The mower's blade motor sits in a round cup that moves up and down through a hole in the hull's floor. Close the ring-shaped gap against a hose.

Measure from the cup's axis and the floor's underside. The hole has a radius of 57.5 mm. The cup has a radius of about 32, under a flange of radius 38 whose underside travels from +18 down to -22. At mid-travel the cup also shifts 2 mm sideways.

On the cup there is room for a 7 mm wide band clamp below the flange. Under the floor a screwed ring presses upward and leaves a groove 1.6 mm high, out to radius 61.5.

The head weighs only 8 N and must sink by itself, so your part may take no more than a quarter of that. It sees frost, sun from below the skirt, and clippings. Quantity: 30,000 a year.

With only 2 N allowed over 40 mm of travel, the part must roll and not stretch. I make it a rolling diaphragm with a wall of 0.8 mm in soft EPDM, 40 Shore A, which also stands weather and frost.

Its fold leaves the cup just under the flange, climbs over a crest and drops to the floor. Measured along the wall that is about 41 mm. With the head at its lowest, the straight distance is about 31 mm, so some slack remains even there, and it also takes the 2 mm of side shift. The 2 N is an estimate to be tested, above all in the cold.

Both ends are thicker because they are clamped. The neck is 11 mm long and nearly 2 mm thick, enough for the 7 mm band. The foot is a flat bead 2 mm thick out to radius 61; the ring's 1.6 mm groove squeezes it by a fifth.

It is compression moulded, and the soft wall peels off the core.

CAD program (FreeCAD, mm):

```python
"""Boot. A rolling diaphragm of 40 Shore A from its neck on the cup to the hull's floor. It may take 2 N at most to unroll, against the head's weight of 8.
Z is the cup's axis, and the floor's underside lies at z = 93; the head is drawn at its highest."""

import math
import FreeCAD as App
import Part
from FreeCAD import Vector

FLOOR_Z = 93
BOOT_NECK = 11
BOOT_T = 0.8
CUP_R = 32
CUP_RIM = 111
BOOT_FOLD = [(CUP_R + 1.9, CUP_RIM - BOOT_T / 2), (39, CUP_RIM - BOOT_T / 2, 2), (41, 116, 3), (47, 116, 3), (52.5, FLOOR_Z - BOOT_T / 2, 3), (55.3, FLOOR_Z - BOOT_T / 2)]
NORMAL = Vector(0, -1, 0)


def outline(corners):
    """An upright wire through corners (x, z, radius)."""
    spots = [Vector(c[0], 0, c[1]) for c in corners]
    bends = []
    for k, spot in enumerate(spots):
        if len(corners[k]) < 3:
            bends.append([spot])
            continue
        come, go = (spot - spots[k - 1]).normalize(), (spots[(k + 1) % len(spots)] - spot).normalize()
        r, half = corners[k][2], math.acos(come.dot(go)) / 2
        bends.append([spot - come * (r * math.tan(half)), spot + (go - come).normalize() * (r / math.cos(half) - r), spot + go * (r * math.tan(half))])
    edges = []
    for bend, after in zip(bends, bends[1:] + bends[:1]):
        if len(bend) == 3:
            edges.append(Part.Arc(*bend).toShape())
        edges.append(Part.LineSegment(bend[-1], after[0]).toShape())
    return Part.Wire(edges)


def beside(line, by):
    """The corners of an open line, moved to its left."""
    spots, moved = [Vector(c[0], 0, c[1]) for c in line], []
    ways = [(b - a).normalize() for a, b in zip(spots, spots[1:])]
    for corner, spot, come, go in zip(line, spots, ways[:1] + ways, ways + ways[-1:]):
        spot = spot + NORMAL.cross(come + go) * (by / (1 + come.dot(go)))
        turn = math.copysign(1, come.cross(go).dot(NORMAL))
        moved.append((spot.x, spot.z, *(r - by * turn for r in corner[2:])))
    return moved


def revolved(profile):
    return Part.Face(outline(profile)).revolve(Vector(0, 0, 0), Vector(0, 0, 1), 360)


neck, foot = CUP_RIM - BOOT_NECK, FLOOR_Z - 2

result = revolved([(CUP_R - 0.15, neck), (CUP_R + 1.8, neck), *beside(BOOT_FOLD, -BOOT_T / 2), (BOOT_FOLD[-1][0] + 0.1, foot), (61, foot), (61, FLOOR_Z), *beside(BOOT_FOLD, BOOT_T / 2)[-2:0:-1], (CUP_R, CUP_RIM)])
Part.show(result)
```
